- Coloured trim strip on the right breast of a white toy robot. It is decoration only.
- Datum: toy's middle plane, shoulder axis and floor; x to the toy's left, y back, z up, in mm.
- It follows an arc over the curved chest, through (-14, -67.2, 144.6), (-26.5, -43, 162.6) and (-35.5, 0, 169.3). The chest's surface is given.
- The chest's seam with the back shell lies at y 0; the strip must stop short of it.
- The chest has one slot for it, about 3.3 mm wide and 5.2 mm high, centred at x -20.5, z 154, running front to back.
- Children pick at it, so no edge may offer a finger nail a gap.
- Colour changes between versions; no paint.
- 100,000 a year.

The strip only has to look right and stay on, so it is a coloured ABS moulding, cemented down. The three points give an arc of 78 mm radius, and the bar is bent to it. Its underside is cut to the chest's own surface with 0.06 mm left for cement. The section's sides run to 5 mm below the arc, so that the cut meets the chest all round. At 3.5 mm, the side toward the neck would end above the chest's flat top over the upper 20 mm or so, and leave a gap of up to 1 mm that a finger nail can enter.

The section narrows outward to 9 mm, with 3 mm corners, so it leaves the mould and feels smooth. The upper end stops about 3.7 mm before the end of the arc, and leans 3 degrees. This keeps its lower inner corner 0.8 mm short of the seam; an end 1 mm further up would pass it by 0.3 mm.

One round peg of 1.8 mm stands in the slot. The slot is wider, so the peg only guides the strip and the cement holds it. The upper half is hollowed to a 1.6 mm wall, to avoid sink marks there.

The part in build123d (millimetres):

```python
"""Right strip. The origin is the middle of its arc, not the toy's datum; y runs up along the strip, z out of the chest."""

import math
from bisect import bisect
from functools import cache
from itertools import accumulate
from build123d import *

WALL = 1.6
DRAFT = 1.0  # degrees, on shells
SHUT_OFF = 3.0  # degrees, on edges at which cavity and core shut on each other
CEMENT = 0.06  # gap under a cemented panel
CHEST_ROWS = [(112, 48, 62, 2.6, 22, 3), (119, 51, 67, 2.6, 23, 3), (127, 52, 70, 2.6, 24, 3), (137, 52, 71.5, 2.6, 24, 3), (146, 51, 69, 2.5, 24, 3), (154, 49, 62.5, 2.4, 24, 3),
              (162, 47, 52, 2.3, 23.5, 3), (167.5, 45, 41, 2.2, 22.5, 3), (171, 44, 32, 2.2, 21.5, 3)]
TORSO_TOP = 168.5
CHEST_FRONT = [(41.8, TORSO_TOP, 3), (-41.8, TORSO_TOP, 3), (-41.8, 122, 5), (-24, 113), (24, 113), (41.8, 122, 5)]
STRIP_PATH = [(14, -67.2, 144.6), (26.5, -43, 162.6), (35.5, 0, 169.3)]
STRIP_TAB = (0, -22, -4)
STRIP_SECTION = [(-5.95, -5), (5.95, -5), (4.5, 3.6, 3), (-4.5, 3.6, 3)]  # across, outward; deep enough to meet the chest's flat top
SIDE, FRONT, PLAN = Plane.YZ, Plane.XZ, Plane.XY  # sketch planes: (y, z) along x; (x, z) along -y; (x, y) along z
PAST = 1.0  # half bodies run this far past their seam and are trimmed to it
SUBTRACT, INTERSECT = Mode.SUBTRACT, Mode.INTERSECT


def slope(degrees):
    return math.tan(math.radians(degrees))


def flipped(points, side=-1):
    return [(side * u, *rest) for u, *rest in points]


def outline(points, grow=0.0):
    """The closed wire through corners (u, v) or (u, v, radius), moved outward by grow."""
    corners = [Vector(p[0], p[1]) for p in points]
    sense = math.copysign(1, sum(a.cross(b).Z for a, b in zip(corners, corners[1:] + corners[:1])))
    runs = []
    for k, corner in enumerate(corners):
        come, go = (corner - corners[k - 1]).normalized(), (corners[(k + 1) % len(corners)] - corner).normalized()
        bend = math.atan2(come.cross(go).Z, come.dot(go))
        corner += Vector(come.Y + go.Y, -come.X - go.X) * (sense * grow / (1 + come.dot(go)))
        radius = points[k][2] if len(points[k]) > 2 else 0
        if radius:
            radius = max(radius + grow * sense * math.copysign(1, bend), 0.2)
            lead = radius * math.tan(abs(bend) / 2)
            runs.append([corner - come * lead, corner + (go - come).normalized() * (radius / math.cos(bend / 2) - radius), corner + go * lead])
        else:
            runs.append([corner])
    edges = []
    for run, following in zip(runs, runs[1:] + runs[:1]):
        edges += [Edge.make_three_point_arc(*run)] if len(run) == 3 else []
        edges.append(Edge.make_line(run[-1], following[0]))
    return Wire(edges)


def prism(plane, points, start, end, draft=0.0, grow=0.0):
    """An outline drawn on plane and extruded from start to end; it narrows toward end by the draft."""
    first = plane.offset(start) * outline(points, grow)
    if not draft:
        return Solid.extrude(Face(first), plane.z_dir * (end - start))
    return Solid.make_loft([first, plane.offset(end) * outline(points, grow - abs(end - start) * slope(draft))], ruled=True)


def rod(plane, at, d, start, end, draft=0.0):
    """A round of diameter d at start, normal to plane; it narrows toward end by the draft."""
    base, length = axis_plane(plane, at, start, end), abs(end - start)
    return Solid.make_cone(d / 2, d / 2 - length * slope(draft), length, base) if draft else Solid.make_cylinder(d / 2, length, base)


def axis_plane(plane, at, start, end):
    return Plane(plane.from_local_coords((*at, start)), plane.x_dir * 0.8 + plane.y_dir * 0.6, plane.z_dir * math.copysign(1, end - start))


def through(rows, count=240):
    """Many rows on curves that pass through the given ones and never overshoot them."""
    steps = [math.hypot(b[0] - a[0], max(abs(v - u) for u, v in zip(a[1:4], b[1:4]))) for a, b in zip(rows, rows[1:])]
    rates = [[(v - u) / h for u, v in zip(a, b)] for a, b, h in zip(rows, rows[1:], steps)]
    slopes = [rates[0], *([2 * p * q / (p + q) if p * q > 0 else 0 for p, q in zip(a, b)] for a, b in zip(rates, rates[1:])), rates[-1]]
    marks, out = [0, *accumulate(steps)], []
    for i in range(count):
        s = marks[-1] * i / (count - 1)
        k = min(bisect(marks, s) - 1, len(steps) - 1)
        t, h = (s - marks[k]) / steps[k], steps[k]
        out.append([(1 + 2 * t) * (1 - t) ** 2 * a + t * (1 - t) ** 2 * h * p + t * t * (3 - 2 * t) * b + t * t * (t - 1) * h * q for a, b, p, q in zip(rows[k], rows[k + 1], slopes[k], slopes[k + 1])])
    return out


def inset_rows(rows, inset):
    """The rows of a body whose surface lies inset inside that of the given rows."""
    curves = []
    for column, outward in ((1, -1), (2, 1), (3, 1)):
        curve = []
        for k, row in enumerate(rows):
            a, b = rows[max(k - 1, 0)], rows[min(k + 1, len(rows) - 1)]
            along = Vector(b[0] - a[0], b[column] - a[column]).normalized()
            point = row[0] + inset * outward * along.Y, row[column] - inset * outward * along.X
            curve += [point] if not curve or point[0] > curve[-1][0] else []
        curves.append(curve)
    curves.append([(row[0], row[4]) for row in rows])

    def value_at(curve, s):
        k = min(max(bisect(curve, (s,)), 1), len(curve) - 1)
        (s0, v0), (s1, v1) = curve[k - 1], curve[k]
        return v0 + (v1 - v0) * (s - s0) / (s1 - s0)

    first, last = max(c[0][0] for c in curves[:3]), min(c[-1][0] for c in curves[:3])
    places = [first + (last - first) * (1 - math.cos(math.pi * k / 200)) / 2 for k in range(201)]
    return [(s, *(value_at(curve, s) for curve in curves)) for s in places]


def half_section(s, a0, a1, depth, fullness, lean):
    """Half a superellipse from a0 to a1 that leans in from the seam, for draft."""
    mid, half, high = (a0 + a1) / 2, (a1 - a0) / 2, depth + PAST
    lean = min(lean * high, 0.5 * half)
    angles = [math.pi * k / 200 for k in range(201)]
    rises = [0, *(math.sin(t) ** (2 / fullness) for t in angles[1:-1]), 0]
    fine = [Vector(s, mid + (half - lean * r) * math.copysign(abs(math.cos(t)) ** (2 / fullness), math.cos(t)), high * r - PAST) for t, r in zip(angles, rises)]
    run = [0, *accumulate((b - a).length for a, b in zip(fine, fine[1:]))]
    spots = [(bisect(run, length := run[-1] * k / 12) - 1, length) for k in range(1, 12)]
    points = [fine[0], *(fine[i] + (fine[i + 1] - fine[i]) * ((length - run[i]) / (run[i + 1] - run[i])) for i, length in spots), fine[-1]]
    ends = [Vector(0, -lean, way * high).normalized() * (run[-1] / 12) for way in (1, -1)]
    return Wire([Edge.make_spline(points, ends, parameters=list(range(13)), scale=False), Edge.make_line(fine[-1], fine[0])])


def half_body(rows, plane, inset=0.0, sections=16):
    """A smooth half body through rows (along, from, to, depth, fullness), in the plane's x, y and z; its seam is the plane."""
    rows = through(inset_rows(through(rows), inset), sections)
    near = [(rows[max(k - 1, 0)], rows[min(k + 1, len(rows) - 1)]) for k in range(len(rows))]
    steep = [min(math.hypot(1, max(abs(b[1] - a[1]), abs(b[2] - a[2])) / (b[0] - a[0])), 4) for a, b in near]
    return Solid.make_loft([plane * half_section(*row, slope(1.2) * k) for row, k in zip(rows, steep)])


def upright_body(rows, side, inset, sections=16):
    """The front (side 1) or back (side -1) of a head or torso table."""
    rows = [(z, -half, half, *(rest[:2] if side > 0 else rest[2:])) for z, half, *rest in rows]
    return half_body(rows, Plane((0, 0, 0), (0, 0, 1), (0, -side, 0)), inset, sections)


def mirrored(part):
    with BuildPart() as other:
        add(part.mirror(Plane.YZ))
    return other.part


@cache
def chest_swell(side, inset=0.0):
    return upright_body(CHEST_ROWS, side, inset, 12)


@cache
def breast(side, inset=0.0):
    return chest_swell(side, inset) & prism(FRONT, CHEST_FRONT, -2 * side, 80 * side, DRAFT, -inset)


def strip_plane(side=1):
    """The left (1) or right chest strip lies along y of this plane, whose normal points out of the chest."""
    path = Edge.make_three_point_arc(*flipped(STRIP_PATH, side))
    outward = (path @ 0.5 - path.arc_center).normalized()
    return Plane(path @ 0.5, (path % 0.5).cross(outward), outward)


@cache
def make_left_strip():
    plane, path = strip_plane(), Edge.make_three_point_arc(*STRIP_PATH)
    half = (path @ 1 - path @ 0).length / 2
    bend = Axis((0, 0, -path.radius), (1, 0, 0))
    bar = lambda points, grow: Solid.revolve(Face(FRONT * outline(points, grow)).rotate(bend, -40), 80, bend)
    with BuildPart() as strip:
        add(bar(STRIP_SECTION, 0))
        add(prism(SIDE, [(-half - 1, -30), (half - 4 + 36 * slope(SHUT_OFF), -30), (half - 4, 6), (0.5 - half, 6)], -10, 10), mode=INTERSECT)  # the upper end stays short of the chest's seam
        add(bar([(-6.1, -6), (6.1, -6), *STRIP_SECTION[2:]], -WALL) & prism(SIDE, [(2, -30), (half - 4.4, -30), (half - 5.4, 6), (3, 6)], -10, 10), mode=SUBTRACT)
        add(plane.to_local_coords(breast(1, -CEMENT)), mode=SUBTRACT)
        add(rod(PLAN, STRIP_TAB[:2], 1.8, STRIP_TAB[2] + 2.4, STRIP_TAB[2] - 1.2))
    return strip.part


@cache
def make_right_strip():
    return mirrored(make_left_strip())


result = make_right_strip()
```
